Guide a 10 mm harness through a robot joint's hollow motor shaft, and carry the output's angle down to an encoder. Measured from the joint's underside, the output flange, of aluminium, offers a 16 H7 hole from 100 to 109.5 mm, with a 20 mm pocket 1.5 mm deep below it. The motor shaft surrounds the part from 18.6 to 98.5 mm with a 16.5 mm bore and turns at 4,141 rpm, while the output turns endlessly at up to 41 rpm. An encoder ring with a 15 mm bore sits between 13.2 and 18 mm. A 15 mm ball bearing at 1.5 to 5.5 mm steadies the lower end; its seat loosens when warm, and the bearing must not climb. Assembly is from above, through the shaft. Yearly quantity: 1,000.

The encoder reads the output only if the tube cannot slip in the flange. Its upper end is 16.04 mm js7, pressed into the 16 H7 hole over 9.5 mm, which leaves at least 0.013 mm of interference when cold. An 18 mm collar stops it at the right height and stays 0.5 mm above the shaft.

The tube is turned from 303 stainless bar, which machines well and needs only passivating. Its 12 mm bore gives the harness 1 mm all round. In the shaft it is 15.7 mm outside, as thick as leaves 0.4 mm a side to the fast bore.

Just inside the shaft's lower end it steps down to 14.98 mm, so encoder ring and bearing slide on from underneath. A groove for a 15 x 1 circlip lies 1 mm above the bearing and keeps it from climbing further; 1.15 mm of wall remains there. The circlip turns with the tube, and its lugs reach 21.5 mm across, so they would rub on the still outer ring of the 21 mm bearing. A loose steel washer of 15 x 17 x 0.3 mm therefore goes between them, so that only the inner ring is stopped. With the circlip's 0.1 mm of play in its groove, the bearing can climb 0.8 mm. The washer is slipped on after the circlip and before the bearing, with the joint upside down so that it stays on. Both ends of the bore are chamfered for the cables.

The model, in CadQuery:

```python
"""Centre tube."""

import cadquery as cq

CLOSE = 0.008  # a side, off the lower end, so that encoder ring and bearing slide on
PLATE_TOP = 109.5
BORE_R = 6
TUBE_END_R = 8
SHAFT_FOOT = 18.6
TUBE_R, TUBE_FOOT, TUBE_COLLAR_R, POCKET_TOP, TUBE_PRESS = 7.5, 1.2, 9, 100, 0.02  # centre tube
CLIP_Z = 6.5  # 1 above the bearing; a loose washer 15 x 17 x 0.3 between them keeps the circlip off the outer ring
CLIP_GROOVE_R = 7.15
CLIP_GROOVE_W = 1.1
CENTRE_TUBE = [
    (BORE_R, TUBE_FOOT), (TUBE_R - CLOSE, TUBE_FOOT), (TUBE_R - CLOSE, SHAFT_FOOT + 1), (TUBE_R + 0.35, SHAFT_FOOT + 1), (TUBE_R + 0.35, POCKET_TOP - 1),
    (TUBE_COLLAR_R, POCKET_TOP - 1), (TUBE_COLLAR_R, POCKET_TOP), (TUBE_END_R + TUBE_PRESS, POCKET_TOP), (TUBE_END_R + TUBE_PRESS, PLATE_TOP), (BORE_R, PLATE_TOP)]
CLIP_GROOVE = [(CLIP_GROOVE_R, CLIP_Z), (TUBE_R, CLIP_Z), (TUBE_R, CLIP_Z + CLIP_GROOVE_W), (CLIP_GROOVE_R, CLIP_Z + CLIP_GROOVE_W)]


def turned(outline):
    return cq.Workplane("XZ").polyline(outline).close().revolve(360, (0, 0), (0, 1))


result = (
    turned(CENTRE_TUBE)
    .faces("<Z").edges().chamfer(0.4)
    .faces(">Z").edges(cq.selectors.RadiusNthSelector(0)).chamfer(0.6)
    .faces(">Z").edges(cq.selectors.RadiusNthSelector(-1)).chamfer(0.5)
    .cut(turned(CLIP_GROOVE))
)
```
